Two equal links tow the drying unit behind a floor scrubber and let it rise and fall. They lie on either side of an 8 mm steel fin at each end. This is one link.

Interfaces:
- pins of 12 mm, 125 mm apart, in flanged plain bushes, 14 mm outside and 8 long under a 1 mm collar;
- 1.5 mm between link and fin, for that collar;
- an adjustable link runs parallel, 50 mm above and 14 mm to one side of the fins' middle, with ends 24 mm across.

Motion: 32° one way and 14° the other from level.

Load: if the blade catches a sill, the drive pulls with 1.76 kN at the floor, 150 mm below the pins.

The links get wet at every shift. The shop needs 600 a year.

The pull acts well below the links, so they carry more than the pull itself. Taking moments about the upper link, the lower pair sees 1.76 × 200/50 = 7 kN. The two don't share it evenly. The upper link pushes back with 5.3 kN, 14 mm to one side, while the lower links' middles lie 9.5 mm to either side. Taking moments about the far link, the near one sees (5.3 × 23.5 + 1.76 × 9.5)/19 = 7.4 kN, and the far one hardly any. Either link must therefore bear 7.4 kN alone.

A flat bar of 8 mm S235 does it. Round ends of 26 mm leave 6 mm of steel on each side of a 14 mm hole, 96 mm² in all, and the stress there is 77 MPa, a third of the steel's yield point. The 8 mm also matches the bushes' length. The outline is a plain stadium, which stays at least 17 mm clear of the upper link's ends over the whole travel.

The link is laser cut. Its two holes are then reamed, because a cut edge is too rough and tapered to hold a pressed bush. Powder coating protects the rest. Both links are the same part; only their bushes go in from opposite sides.

CAD program (build123d, mm):

```python
"""Squeegee link."""

import math
from build123d import *

Z = Vector(0, 0, 1)
asin = lambda ratio: math.degrees(math.asin(ratio))
LUG_T = 8
BUSH_D = 14
TUBE_AT = 35
LINK = 125
DOWN = (Align.CENTER, Align.CENTER, Align.MAX)
CUT = Mode.SUBTRACT
HERE = Location()


def hull(*circles):
    """The outline stretched round two circles (x, y, diameter)."""
    (a, r), (b, s) = ((Vector(x, y), d / 2) for x, y, d in circles)
    way = (b - a).normalized()
    left, right = (way.rotate(Axis.Z, side * (90 - asin((r - s) / (b - a).length))) for side in (1, -1))
    return Face(Wire([Edge.make_line(a + right * r, b + right * s), Edge.make_three_point_arc(b + right * s, b + way * s, b + left * s),
                      Edge.make_line(b + left * s, a + left * r), Edge.make_three_point_arc(a + left * r, a - way * r, a + right * r)]))


def prism(sketch, z0, z1, frame=HERE, mode=Mode.ADD):
    """Extrudes a sketch from z0 to z1 of a frame."""
    add(frame * extrude(Pos(0, 0, z0) * sketch, z1 - z0, dir=Z, mode=Mode.PRIVATE), mode=mode)


def holes(places, diameter, frame=HERE, depth=30, above=3):
    """Holes along the z axes of places, in a piece that stands at frame."""
    with Locations(*(frame.inverse() * place * Pos(0, 0, above) for place in places)):
        Cylinder(diameter / 2, depth + above, align=DOWN, mode=CUT)


length = LINK
boss = 0

with BuildPart() as part:
    prism(hull((0, 0, 26), (length, 0, 26)), -LUG_T, 0)
    if boss:
        prism(hull((0, 0, 26), (TUBE_AT, 0, boss)), -LUG_T, 0)
    holes([HERE, Pos(length, 0, 0)], BUSH_D)

result = part.part
```
